Each cross arm of a suction frame hangs below a main beam between two of these side plates. The arm must slide along the beam and lock anywhere. Four per lifter, 600 a year.

From the top of the cross arm:
- The arm is a 30 mm square tube with 6 mm corners. The plates stand on it, welded, one on each side of the beam.
- The beam is 50 mm wide and lies from 62 to 92 mm up.
- A loose block rides on top of it: 50 mm long, 16 high and 49 across.
- M6 bolts join the two plates, two through the block, 28 mm apart and 100 mm up, and one just under the beam.
- Worst load: 590 N on one suction pad. The pad slides along the arm, up to 423 mm out from the beam's centreline, and hangs 31.5 mm to one side of the arm's own.

One loaded pad tries to tilt the cross arm: 590 N x 0.423 m = 250 N m. The plates' middles are 54 mm apart, so each takes 4.6 kN, one in pull and one in push, plus its half of the weight. At the foot, 24 x 4 mm, that makes about 51 MPa in S235.

The pad also twists the arm: 590 N x 0.0315 m = 18.6 N m. Even if the nearer plate takes all of it, its foot, with a section modulus of 4 x 24 x 24 / 6 = 384 mm3, gets 48 MPa more. That is about 100 MPa in all, under half of the 235 MPa at which the steel yields.

I keep the plate at 4 mm because it also has to act as a clamp. The block is 1 mm narrower than the beam, so the bolts press the plates onto the beam's sides before they can close on the block.

The outline is laser cut: 24 wide at the foot to stand on the tube, whose flat is 18 wide, so that the weld has up to 0.8 mm to fill under each end, and 50 wide from the beam's underside up, to hold two bolts side by side. The third hole is 58.5 mm up, which puts its bolt half a millimetre under the beam. All are 6.6 mm.

The part in CadQuery (millimetres):

```python
"""Hanger cheek, lying flat: y runs up from the cross arm's top, and z through the plate.

BEAM_Z and CROSS_Z are the heights of the beam's and the arm's middles above the floor.
"""

import cadquery as cq

BEAM_H = 30
BEAM_Z = 230
BEAM_TOP, BEAM_LOW = BEAM_Z + BEAM_H / 2, BEAM_Z - BEAM_H / 2
CROSS = 30
CROSS_Z = 138
CHEEK_W, CHEEK_T, CHEEK_PITCH, BLOCK_H = 50, 4, 28, 16
CROSS_TOP = CROSS_Z + CROSS / 2
UPPER_BOLT_Z, LOWER_BOLT_Z = BEAM_TOP + BLOCK_H / 2, BEAM_LOW - 3.5
CHEEK_BOLTS = [(-CHEEK_PITCH / 2, UPPER_BOLT_Z), (CHEEK_PITCH / 2, UPPER_BOLT_Z), (0, LOWER_BOLT_Z)]

plate = (
    cq.Workplane("XY")
    .polyline([
        (-CROSS / 2 + 3, 0),
        (CROSS / 2 - 3, 0),
        (CHEEK_W / 2, BEAM_LOW - CROSS_TOP),
        (CHEEK_W / 2, BEAM_TOP + BLOCK_H + 2 - CROSS_TOP),
        (-CHEEK_W / 2, BEAM_TOP + BLOCK_H + 2 - CROSS_TOP),
        (-CHEEK_W / 2, BEAM_LOW - CROSS_TOP),
    ])
    .close()
    .extrude(CHEEK_T)
    .faces(">Y")
    .edges("|Z")
    .fillet(4)
)
bolt_holes = (
    cq.Workplane("XY")
    .pushPoints([(y, z - CROSS_TOP) for y, z in CHEEK_BOLTS])
    .circle(3.3)
    .extrude(CHEEK_T)
)

result = plate.cut(bolt_holes)
```
